The front end of a nylon control knob, 10.2 mm across, has an open seat that this part must close while showing which way the knob points. From the knob's end face, the seat is 7.6 mm in diameter and 4.6 mm deep, with a flat 3.3 mm from the axis, and the pointer must lie opposite that flat. It has to stay in place under the fingers without a further piece, in a dry cabinet at up to 60 °C. We use 40,000 a year.

A press fit needs no further piece, so I give the cap a flatted plug 0.15 mm larger than its seat: 7.75 mm in diameter and 3.375 mm to the flat. The flat lets it in one way only, which puts the pointer right without a jig. The plug is 4.2 mm long, so 0.4 mm stays free below it and the head always seats.

It is moulded in PA6. A solid plug would sink and press too stiffly, so it is hollow with a wall of nearly 1.2 mm, close to the 1 mm head. A 0.3 mm chamfer starts it in the seat. Nylon relaxes in time, so the hold after years of warmth is to be tested.

The head is 8.8 mm across and leaves a 0.7 mm ring of the knob's end visible. The pointer is a groove 0.6 mm wide and 0.25 mm deep that runs 3.4 mm inward from the edge; being sunk, it doesn't wear off.

The model, in FreeCAD:

```python
"""Knob cap. Z = 0 is the seat on the knob; the pointer lies along +Y."""

import math

import FreeCAD as App
import Part
from FreeCAD import Vector

DRAFT = 0.5
CAP_D, CAP_T, POINTER_W, POINTER_L, POINTER_DEPTH = 8.8, 1, 0.6, 3.4, 0.25
CAP_SEAT_D = 7.6
CAP_SEAT_FLAT = 3.3
CAP_PLUG_L = 4.2
CAP_WALL = 1.1
CAP_TIGHT = 0.15


def flatted(d, flat, z=0):
    """A circle with a flat that lies opposite the pointer."""
    x = math.sqrt((d / 2) ** 2 - flat ** 2)
    left, right = Vector(-x, -flat, z), Vector(x, -flat, z)
    arc = Part.Arc(right, Vector(0, d / 2, z), left).toShape()
    return Part.Wire([arc, Part.LineSegment(left, right).toShape()])


cap = Part.makeCylinder(CAP_D / 2, CAP_T)
cap = cap.makeFillet(0.3, [e for e in cap.Edges if e.CenterOfMass.z > CAP_T - 0.01])

plug = Part.Face(flatted(CAP_SEAT_D + CAP_TIGHT, CAP_SEAT_FLAT + CAP_TIGHT / 2))
cap = cap.fuse(plug.extrude(Vector(0, 0, -CAP_PLUG_L))).removeSplitter()
cap = cap.makeChamfer(0.3, [e for e in cap.Edges if e.CenterOfMass.z < -CAP_PLUG_L + 0.01])

# The hollow widens towards its mouth
hollow_d, hollow_flat = CAP_SEAT_D - 2 * CAP_WALL, CAP_SEAT_FLAT - CAP_WALL
widening = CAP_PLUG_L * math.tan(math.radians(DRAFT))
hollow = Part.makeLoft(
    [
        flatted(hollow_d, hollow_flat),
        flatted(hollow_d + 2 * widening, hollow_flat + widening, -CAP_PLUG_L),
    ],
    True,
    True,
)
cap = cap.cut(hollow)

pointer = Part.makeBox(
    POINTER_W,
    POINTER_L,
    POINTER_DEPTH,
    Vector(-POINTER_W / 2, CAP_D / 2 - POINTER_L, CAP_T - POINTER_DEPTH),
)
cap = cap.cut(pointer)

result = cap
Part.show(result)
```
